A toothed bar that grips a drive belt is drawn against an aluminium connector by two M6 screws, and each needs a thread that survives repeated belt changes. There are four an axis, so 2,000 a year.

Measure from the connector's outer face inward. There is a recess 20 across and 4 deep, then a 12 mm bore up to 18.8, where the toothed bar seats. The bar has a matching 12 mm bore, 5 deep. The M6 screw comes from the bar's side, and its tip reaches to 14.4 from the outer face.

Besides the screw's pull, the joint carries 1,150 N of belt force across each screw, and that should not bend the M6. Rubber buffers strike the outer face, so nothing may stand out. The piece stays in the connector when the bar comes off. Dusty, dry air.

I let the nut itself take the belt's pull. It is 23 long, so its end reaches 4.2 mm into the toothed bar and 0.8 short of the bore's floor. The ring round the thread there is 11.8 over 6, and 1,150 N across it is only 14 MPa of shear. Bending counts for more: the pilot is slack in the connector's bore too, so it is held only from 9.5 mm behind its end, and the load sits 7.4 mm in front of that. This makes 8.5 N m, or 57 MPa, which is still little for steel.

This pilot is 11.8 across and 9 long, so it slips into both bores. Behind it the body is 12.04 and is pressed into the connector, where it stays when the bar is off. The head, 19.7 across and 4 high, lies flush in its recess and takes the screw's pull.

The M6 thread is 11 deep and blind, so no dust enters from outside; the screw uses 8.6 of it. Free-cutting steel suits a small turned part, and it outlasts a thread in the aluminium. Zinc keeps the visible head from rusting.

CAD program (CadQuery, mm):

```python
"""Clamp nut. Blind M6 nut with a flush head; its open end, on z = 0, is a pilot for the belt clamp."""

import math
import cadquery as cq

PITCH = {3: 0.5, 4: 0.7, 5: 0.8, 6: 1, 8: 1.25, 10: 1.5, 12: 1.75, 16: 2}
LEAD_IN = 0.5
PRESS = 0.04
PORT_D = 10.2
CLAMP_NUT_HEAD = 20
CLAMP_NUT_HEAD_L = 4
CLAMP_NUT_PLAY = 0.3
CLAMP_NUT_D, CLAMP_NUT_L, CLAMP_NUT_THREAD_L, CLAMP_NUT_PILOT_D, CLAMP_NUT_PILOT_L = 12, 23, 11, 11.8, 9


def tan(degrees):
    return math.tan(math.radians(degrees))


def turned(profile):
    """A section of (radius, z) corners, revolved about Z."""
    return cq.Workplane("XZ").polyline(profile).close().revolve(360, (0, 0, 0), (0, 1, 0))


def tap_drill(size):
    return PORT_D if size == 12 else round(size - PITCH[size] + 0.01, 1)


def drill_depth(size, length):
    """Full-diameter depth of the hole under a blind thread."""
    return length + 2 * PITCH[size]


def tapped_hole(size, length):
    """The room of a blind thread and its drill, from z = 0 down."""
    core, depth = tap_drill(size) / 2, drill_depth(size, length)
    return turned([(0, 0), (size / 2, 0), (size / 2, -length), (core, -length), (core, -depth), (0, -depth - core * tan(31))])


body, head, neck = (CLAMP_NUT_D + PRESS) / 2, (CLAMP_NUT_HEAD - CLAMP_NUT_PLAY) / 2, CLAMP_NUT_HEAD_L - CLAMP_NUT_L
pilot = CLAMP_NUT_PILOT_D / 2
nut = turned([(0, 0), (pilot - LEAD_IN, 0), (pilot, -LEAD_IN), (pilot, -CLAMP_NUT_PILOT_L), (body, -CLAMP_NUT_PILOT_L - LEAD_IN),
              (body, neck), (head, neck), (head, LEAD_IN - CLAMP_NUT_L), (head - LEAD_IN, -CLAMP_NUT_L), (0, -CLAMP_NUT_L)])
nut = nut.cut(tapped_hole(6, CLAMP_NUT_THREAD_L))

result = nut
```
